An operator sets an air regulator with this part, pulling it up 3 mm to free it, turning it with at most 1 N m and pushing it down to lock; it must stay in either position. Upward from its lower edge, the bonnet inside has a Ø27.3 track with a Ø28 bead from 1.4 to 3.3 mm, a Ø26.6 barrel to 23.1 mm, 24 pointed teeth above (10.8 to 13.2 mm from the axis, 2.7 mm high) and a seat at 26 mm; a Ø8 screw carries a 6.5 mm hexagon from 32.3 to 40.8 mm and a Ø11 ring on top, a 12 × 4.5 mm lock slide, with a sprung catch on its side 7.4 mm in front of the axis, crosses at 30.3 mm, and a Ø32.5 cap with two hooks, 11.2 mm out, closes it at 39 mm. Oily hands and coolant reach it, and 20,000 are needed a year.

Pull, turn and lock all meet in this piece, so it is moulded in acetal, whose spring suits the claws.

The hexagon socket is 6.8 mm across flats and 5 mm long. Its hub ends at 37.8 mm, so it meets the screw's ring after exactly 3 mm and still has its full length on the hexagon.

The lock slide runs in a tunnel of 12.6 × 5 mm at its mouths. Ten pointed teeth hang from the tunnel's floor, in two groups of five where that floor gives them a root. They overlap the bonnet's teeth by 2.2 mm, so the 3 mm pull clears them by 0.8 mm.

Two claws are slit free at the lower edge, 3.4 mm wide and 5.5 mm long. Their barbs ride over the bonnet's bead and rest on either side of it. The pulled knob sinks 0.5 mm when let go, before its barbs' chamfers meet the bead, and teeth as high as the bonnet's would then touch them tip to tip. The knob's ten teeth are therefore 0.3 mm shorter, which leaves 0.3 mm between the tips at rest. The barbs stand beside the claws, in the slots, where slides can reach through from outside to form them. Twelve ribs, 0.7 mm high on a slightly waisted body, give an oily hand its grip.

CAD program (build123d, mm):

```python
"""Knob."""

import math
from build123d import *

DRAFT = 0.7
HOOK_W = 3.4
KNOB_Z = 47.5
KNOB_H = 39
KNOB_D = 32.5
KNOB_WAIST = 31.4
KNOB_FOOT = 33.5
FLUTES = 12
CLAW_W = 3.4
CLAW_L = 5.5
CLAW_SLOT = 1.5
TUNNEL_Z = 30.3
TUNNEL_W = 12.6
TUNNEL_H = 5
CATCH_Y = -7.4
BARB_R, BARB_FROM, BARB_TO, SKIRT_R, SPIGOT_H = 13.7, 0.3, 1.4, 14.85, 1.6
BARREL_D = 26.6
BONNET_TOP = 70.6
KNOB_SEAT = 73.5
DOGS, DOG_R, DOG_H = 24, 10.8, KNOB_SEAT - BONNET_TOP - 0.15
SCREW_D = 8
SCREW_HEX = 6.5
UP = (Align.CENTER, Align.CENTER, Align.MIN)
CUT = Mode.SUBTRACT


def rounded(outline):
    """A face from corners (u, v), or (u, v, corner radius)."""
    with BuildSketch() as section:
        Polygon(*[p[:2] for p in outline], align=None)
        for p in outline:
            if len(p) == 3:
                fillet(section.vertices().sort_by_distance(p[:2])[0], p[2])
    return section.sketch


def revolved(*outline):
    """A body of revolution about z from corners (r, z)."""
    with BuildPart() as body:
        with BuildSketch(Plane.XZ):
            add(rounded(outline))
        revolve()
    return body.part


def pin(d, z0, z1, x=0, y=0, draft=0):
    """An upright round pin from z0 to z1, thinner toward z1 by its draft."""
    r = d / 2
    return Pos(x, y) * revolved((0, z0), (r, z0), (r - abs(z1 - z0) * math.tan(math.radians(draft)), z1), (0, z1))


def block(xs, ys, zs):
    return Solid.make_box(*[max(s) - min(s) for s in (xs, ys, zs)], Plane((min(xs), min(ys), min(zs))))


def prism(plane, outline, start, end, draft=0):
    """A polygon on the plane, extruded from start to end along the plane's normal."""
    with BuildPart() as body:
        with BuildSketch(plane.offset(start)):
            add(rounded(outline))
        extrude(amount=abs(end - start), dir=plane.z_dir * math.copysign(1, end - start), taper=draft)
    return body.part


def oblong(us, vs):
    return [(us[0], vs[0]), (us[1], vs[0]), (us[1], vs[1]), (us[0], vs[1])]


def dog(width, foot, tip):
    """A pointed locking tooth, which finds its gap from any angle"""
    w, flank = width / 2, tip + math.copysign(width / 2, foot - tip)
    return prism(Plane.YZ, [(-w, foot), (w, foot), (w, flank), (0, tip, 0.15), (-w, flank)], DOG_R, BARREL_D / 2 + 0.4)


def knob_outside(less):
    with BuildPart() as body:
        with BuildSketch(Plane.XZ):
            with BuildLine():
                waist = Spline((KNOB_FOOT / 2 - less, 0), (KNOB_WAIST / 2 - less, 22.5), (KNOB_D / 2 - less - 0.1, KNOB_H))
                Polyline(waist @ 1, (0, KNOB_H), (0, 0), waist @ 0)
            make_face()
        revolve()
    return body.part


KNOB_ROOF, TUNNEL_FLOOR, TUNNEL_X = KNOB_H - 2.8, KNOB_SEAT - KNOB_Z, TUNNEL_W / 2 + 1.7
HUB_Z, HUB_TOP, CAP_HOOK_X, KNOB_ROUND = TUNNEL_Z + TUNNEL_H / 2, KNOB_H - 1.2, 11.2, 1


def knob_room():
    """Up to the roof on both sides of the lock slide's tunnel, whose wall has a window for the slide's catch"""
    with BuildPart() as room:
        add(revolved((0, 0), (SKIRT_R, 0), (SKIRT_R - 0.1, CLAW_L), (BARB_R, CLAW_L), (BARREL_D / 2 + 0.1, KNOB_ROOF), (0, KNOB_ROOF)), rotation=(0, 0, 90))
        add(prism(Plane.XY, oblong((-TUNNEL_X, TUNNEL_X), (-KNOB_D, KNOB_D)), TUNNEL_FLOOR, KNOB_H, -DRAFT), mode=CUT)
        fillet(room.edges().filter_by_position(Axis.Z, TUNNEL_FLOOR + 1, KNOB_H), KNOB_ROUND)
        add(prism(Plane.XY, oblong((TUNNEL_W / 2 - 0.3, TUNNEL_X + 1), (CATCH_Y - 0.85, CATCH_Y + 0.85)), TUNNEL_FLOOR, HUB_Z, 0.5))
        add(pin(SCREW_D + 0.4, TUNNEL_FLOOR, TUNNEL_Z - 2))
    return room.part


def tunnel(side):
    """Its front half or its rear half, drafted toward the middle."""
    return prism(Plane.XZ, oblong((-TUNNEL_W / 2, TUNNEL_W / 2), (TUNNEL_Z - TUNNEL_H / 2, HUB_Z)), -side * KNOB_FOOT / 2, 0, 0.5)


def claw_slots(z):
    """The slots beside the front claw and the rear one, from this height up."""
    return [block((s * CLAW_W / 2, s * (CLAW_W / 2 + CLAW_SLOT)), (y * 13, y * 20), (z, CLAW_L)) for s in (1, -1) for y in (1, -1)]


barb, wing = revolved((BARB_R, BARB_FROM + 0.4), (BARB_R + 0.5, BARB_FROM), (15.6, BARB_FROM), (15.6, BARB_TO), (BARB_R + 0.3, BARB_TO), (BARB_R, BARB_TO - 0.3)), CLAW_W / 2 + CLAW_SLOT - 0.4
with BuildPart() as knob:
    with PolarLocations(0, FLUTES, 180 / FLUTES):
        add(prism(Plane.XY, [(14, -2.6), (17.5, -1.2), (17.5, 1.2), (14, 2.6)], 0, KNOB_H))
    add(knob_outside(0), mode=Mode.INTERSECT)
    add(knob_outside(0.7))
    add(revolved((12.5, KNOB_H), (14.4, KNOB_H), (14.4, KNOB_H + SPIGOT_H), (12.6, KNOB_H + SPIGOT_H)))  # spigot for the cap
    add([knob_room(), *claw_slots(0), tunnel(1), tunnel(-1)], mode=CUT)
    with BuildSketch(Plane.XY.offset(KNOB_H)):  # cores out the tunnel's roof round the hub
        Circle(12.5)
        Rectangle(TUNNEL_W, KNOB_D, mode=Mode.INTERSECT)
    extrude(amount=HUB_Z + 2 - KNOB_H, taper=1, mode=CUT)
    add(pin(10.4, HUB_Z + 1, HUB_TOP, draft=1))
    for s in (1, -1):  # barbs on both sides of each claw
        add(barb & block((s * CLAW_W / 2, s * wing), (-20, 20), (0, 2)))
    for start in (60, 240):
        with PolarLocations(0, 5, start, 5 * 360 / DOGS):
            add(dog(1.4, TUNNEL_FLOOR, TUNNEL_FLOOR - DOG_H + 0.3))  # shorter than the bonnet's, to clear them when the pulled knob sinks onto the bead
    with BuildSketch(Plane.XY.offset(HUB_Z - 0.3)):
        RegularPolygon(SCREW_HEX / 2 + 0.15, 6, major_radius=False)
    extrude(amount=8, taper=-0.5, mode=CUT)
    with Locations((0, 0, KNOB_ROOF)), GridLocations(2 * CAP_HOOK_X - 1.6, 0, 2, 1):  # for the cap's hooks
        Box(1.8, HOOK_W + 0.4, KNOB_H, align=UP, mode=CUT)

result = knob.part
```
